This is one long side of the welded chassis of a rail-bound pallet cart in a dry warehouse, and each of its two wheels pushes up with 4.4 kN, 50 mm outside its outer face. Measured from mid-length and from the underside of the 5 mm floor, it meets end walls at ±613, 10 mm cross members from ±170 to ±180, wheel housings at (±510, 105) with 76 mm spigots and four M8 screws on a 92 mm circle (one holds a self-aligning bearing of a through axle, the other both bearings of a stub axle), guide blocks at (±235, 120) with M8 screws 56 x 28 apart, and an M18 sensor at (545, 26). Cranks at (±362, 85), whose rollers run in tracks of the deck 6 mm inside the plate, need access, the deck comes down to 165, its end caps (from 601 out) to 120 and its ties (155 to 165) to 135; 600 plates are needed a year.

The plate has many holes and no bends, so I laser-cut it from 10 mm S355, in which the wheel housings' M8 screws hold over 8 mm. Because the through axle's bearings align themselves, and the stub axle has both of its bearings in one turned housing, the housing seats can stay as cut, at 76.3 mm, with no boring after welding. The stub stands only as square as the welded plate's face.

Slots 10.6 mm wide take the cross members' tabs, and the plate's own end tabs reach into the end walls, so the chassis locates itself for welding. The top edge at 160 stays 5 mm under the deck. Corner notches clear the end caps by 4 mm, and notches down to 127 leave 8 under the ties.

A 124 x 72 window at each crank lets a key in to the roller's screw, with four M5 holes for a cover. The deck's track hangs in the way of a hand, which reaches the crank itself only with the deck off. The bottom edge stands on the floor and has seven M5 threads, 195 mm apart, to hold it.

The part in build123d (millimetres):

```python
"""Side plate."""

import math
from collections import namedtuple
from build123d import *

RUN_Z = 55  # running surface of the rails
WHEEL_D = 100
AXLE_Y = 510  # half the wheelbase
AXLE_Z = RUN_Z + WHEEL_D / 2
SHAFT_Z = 85  # lift shafts and both gearmotors
CLEAR = {3: 3.4, 4: 4.5, 5: 5.5, 6: 6.6, 8: 9, 10: 11}  # ISO 273 medium
Chain = namedtuple("Chain", "pitch roller inner over pin height tooth rows teeth links turnbuckles", defaults=[()])
TIMING_CHAIN = Chain(19.05, 12.07, 11.68, 15.62, 5.72, 16.13, 11.1, (0,), (18, 18), 94, (21, 67))  # 12B-1: pulls 3.1 kN, breaks at 29


def pitch_radii(chain):
    return [chain.pitch / 2 / math.sin(math.pi / n) for n in chain.teeth]


def centres(chain):
    """The distance between the sprockets at which the chain closes."""
    (r1, r2), (n1, n2), slope = pitch_radii(chain), chain.teeth, 0
    for _ in range(30):
        span = (chain.links - (n1 + n2) / 2 - (n1 - n2) * slope / math.pi) * chain.pitch / 2 / math.cos(slope)
        slope = math.asin((r1 - r2) / span)
    return span


SHAFT_Y = centres(TIMING_CHAIN) / 2
PLATE = 10
PAN_T = 5
SIDE_TOP = 160
END_Y = 613  # inner face of the end walls
FACE_Y = END_Y + PLATE
CROSS_Y = 170
TAB_PLAY = 0.6  # for the plate's thickness and the cut
END_TAB = (78, 112)
CROSS_TAB = (50, 90)
SIDE_NOTCH = (597, 116)  # clears the caps of the deck
TIE_NOTCH = (148, 127)  # and its ties
SEAT_PLAY = 0.3  # of a housing in its laser-cut seat; its flange is clamped
SERVICE_WINDOW = (124, 72)
SERVICE_PITCH = (140, 88)
PAN_SCREWS_Y = range(-585, 586, 195)
PAN_TAP = 12
HOUSING_D = 76
CARTRIDGE_PCD = 92
DECK_TOP = 170
DECK_T = 5
DECK_UNDER = DECK_TOP - DECK_T
POST_Y = 235
POST_HEAD_T = 12
BLOCK_H = 50
BLOCK_SCREWS = (56, 28)
PAD_T = 8
BLOCK_TOP = DECK_UNDER - POST_HEAD_T - PAD_T
BARREL_HOLE = 18.5
RAIL_SENSOR = (545, 26)


def grid(x_pitch, y_pitch, centre=(0, 0)):
    """The four corners of a bolt pattern."""
    return [(centre[0] + i * x_pitch / 2, centre[1] + j * y_pitch / 2) for i in (-1, 1) for j in (-1, 1)]


def bolt_circle(pcd, centre=(0, 0)):
    return grid(pcd / math.sqrt(2), pcd / math.sqrt(2), centre)


LOW = (Align.CENTER, Align.CENTER, Align.MIN)
CUT = Mode.SUBTRACT


def patch(x0, x1, y0, y1, mode=Mode.ADD):
    with Locations(((x0 + x1) / 2, (y0 + y1) / 2)):
        Rectangle(abs(x1 - x0), abs(y1 - y0), mode=mode)


def pierce(points, d):
    with Locations(*points):
        Circle(d / 2, mode=CUT)


def window(points, size, radius):
    with Locations(*points):
        RectangleRounded(*size, radius, mode=CUT)


def mortise(inner_faces, tab):
    """Slots for the tabs of plates that stand outward from these faces."""
    with Locations(*[(x + math.copysign(PLATE / 2, x), sum(tab) / 2) for x in inner_faces]):
        Rectangle(PLATE + TAB_PLAY, tab[1] - tab[0] + TAB_PLAY, mode=CUT)


def drill(points, along, d, depth, mode=CUT):
    with Locations(*[Plane(p, z_dir=along).location for p in points]):
        Cylinder(d / 2, depth, align=LOW, mode=mode)


PITCH = {3: 0.5, 4: 0.7, 5: 0.8, 6: 1, 8: 1.25, 10: 1.5}  # ISO 261 coarse
TAP_DRILL = {3: 2.5, 4: 3.3, 5: 4.2, 6: 5, 8: 6.8, 10: 8.5}


def tap(points, along, d, depth):
    """Blind tapped holes, drilled three pitches past the thread."""
    drill(points, along, d, depth)
    drill(points, along, TAP_DRILL[d], depth + 3 * PITCH[d])


def both_sides(*points):
    return [(s * x, y) for s in (-1, 1) for x, y in points]


WHEEL_SEATS = both_sides((AXLE_Y, AXLE_Z))
CARTRIDGE_SCREWS = [p for seat in WHEEL_SEATS for p in bolt_circle(CARTRIDGE_PCD, seat)]
SERVICE_SCREWS = both_sides(*grid(*SERVICE_PITCH, (SHAFT_Y, SHAFT_Z)))
BLOCK_BOLTS = both_sides(*grid(*BLOCK_SCREWS, (POST_Y, BLOCK_TOP - BLOCK_H / 2)))

with BuildPart() as plate:
    with BuildSketch():
        patch(-END_Y, END_Y, PAN_T, SIDE_TOP)
        patch(-FACE_Y, FACE_Y, *END_TAB)
        window(both_sides((END_Y, SIDE_TOP)), (2 * (END_Y - SIDE_NOTCH[0]), 2 * (SIDE_TOP - SIDE_NOTCH[1])), 3)
        window(both_sides(((TIE_NOTCH[0] + CROSS_Y) / 2, SIDE_TOP)), (CROSS_Y - TIE_NOTCH[0], 2 * (SIDE_TOP - TIE_NOTCH[1])), 8)
        mortise((-CROSS_Y, CROSS_Y), CROSS_TAB)
        window(both_sides((SHAFT_Y, SHAFT_Z)), SERVICE_WINDOW, 12)
        pierce(WHEEL_SEATS, HOUSING_D + SEAT_PLAY)
        pierce(CARTRIDGE_SCREWS, 8)
        pierce(SERVICE_SCREWS, 5)
        pierce(BLOCK_BOLTS, CLEAR[8])
        pierce([RAIL_SENSOR], BARREL_HOLE)
    extrude(amount=PLATE)
    tap([(y, PAN_T, PLATE / 2) for y in PAN_SCREWS_Y], (0, 1, 0), 5, PAN_TAP)

result = plate.part
```
